- Clamps the last reducer into a robot's wrist head and carries the seal round the turning tool flange.
- Datum: the reducer's output face, on the roll axis; "behind" is toward the head.
- Reducer: mounting flange 90 mm across, front face 18 behind, eight M4 clearance holes on an 81 mm circle, the first 22.5° from the zero mark. In front of it the case is 72 across, up to 4 behind.
- The head's pocket, 94.2 across, ends 14 behind. The M4 threads are in the head, 28 behind.
- Tool flange: 56 mm neck; its 75 mm disc begins 13 ahead.
- Seal: 56 x 70 x 7 lip seal.
- A 6 mm key shows the zero position between this part and the tool flange.
- Load on the joint: 45 N m of tilt at rest, 96 N m peak about the axis. IP54. 300 a year.

Everything here is round and on one axis, so the ring is turned from 6061-T6 tube, then drilled, tumbled and painted. The end that enters the pocket, the bore, the counterbores and the key's notch are masked: paint would creep under the screws' load, spoil the seal's seat and crowd the pocket and the key.

It is 30 mm long. The rear end enters the head's pocket by 4 mm and presses on the reducer's flange; the front stops 1 mm short of the turning disc. At 94 mm outside it slips into the pocket.

The bore has three steps: 72.2 mm over the reducer's case, a 66 mm shoulder, and 70 mm for the seal, 7 deep and flush with the front.

Eight M4 screws run through ring and reducer flange into the head. At rest the tilt pulls on the worst screw with 4 × 45 / (8 × 0.081) = 280 N, a small part of its clamping force. The heads are sunk 8 mm in 7.5 mm counterbores, which leave 2.75 mm outside and 1.75 to the seal's bore. The key's notch lies midway between two screws and stops 3 mm short of the seal.

CAD program (CadQuery, mm):

```python
"""Nose ring. z runs forward along the roll axis; the reducer's output face is at z = 104."""

import cadquery as cq

ZERO_KEY = 6  # with an axis at zero, a key or pin of this size goes into a notch or hole on each side of its joint
CLEAR = {3: 3.4, 4: 4.5, 5: 5.5, 6: 6.6, 8: 9, 10: 11, 12: 13.5, 16: 18}

# Reducer: front pilot diameter, depth of the flange behind the output face, case screws
R6_FRONT, R6_FLANGE_FROM = 72, 18
SCREWS_D, SCREWS_COUNT, SCREWS_SIZE, SCREWS_FIRST = 81, 8, 4, 22.5

NOSE_D, NOSE_TO, R6_FACE = 94, 116, 104
NOSE_START = R6_FACE - R6_FLANGE_FROM
EDGE = 0.5  # chamfer on the outer corners

outside = NOSE_D / 2
pilot = (R6_FRONT + 0.2) / 2
lip, mouth = 66 / 2, 70 / 2
lip_from, lip_to = 101, NOSE_TO - 7

# Corners (radius, z), along the outside and back along the bore
nose = (
    cq.Workplane("XZ")
    .polyline([
        (outside - EDGE, NOSE_START),
        (outside, NOSE_START + EDGE),
        (outside, NOSE_TO - EDGE),
        (outside - EDGE, NOSE_TO),
        (mouth + EDGE, NOSE_TO),
        (mouth, NOSE_TO - EDGE),
        (mouth, lip_to),
        (lip + EDGE, lip_to),
        (lip, lip_to - EDGE),
        (lip, lip_from + EDGE),
        (lip + EDGE, lip_from),
        (pilot, lip_from),
        (pilot, NOSE_START + EDGE),
        (pilot + EDGE, NOSE_START),
    ])
    .close()
    .revolve(360, (0, 0, 0), (0, 1, 0))
)

# Screws and their heads
nose = (
    nose.faces(">Z")
    .workplane(origin=(0, 0, NOSE_TO))
    .polarArray(SCREWS_D / 2, SCREWS_FIRST, 360, SCREWS_COUNT)
    .cboreHole(CLEAR[SCREWS_SIZE], 7.5, 8)
)

# Zero notch, open at the outside
notch_from, notch_to = 38, NOSE_D / 2 + 4
notch = (
    cq.Workplane("XY", origin=(notch_from, 0, NOSE_TO - ZERO_KEY))
    .box(notch_to - notch_from, ZERO_KEY, ZERO_KEY, centered=(False, True, False))
    .edges("|Z")
    .fillet(2.8)
)

result = nose.cut(notch)
```
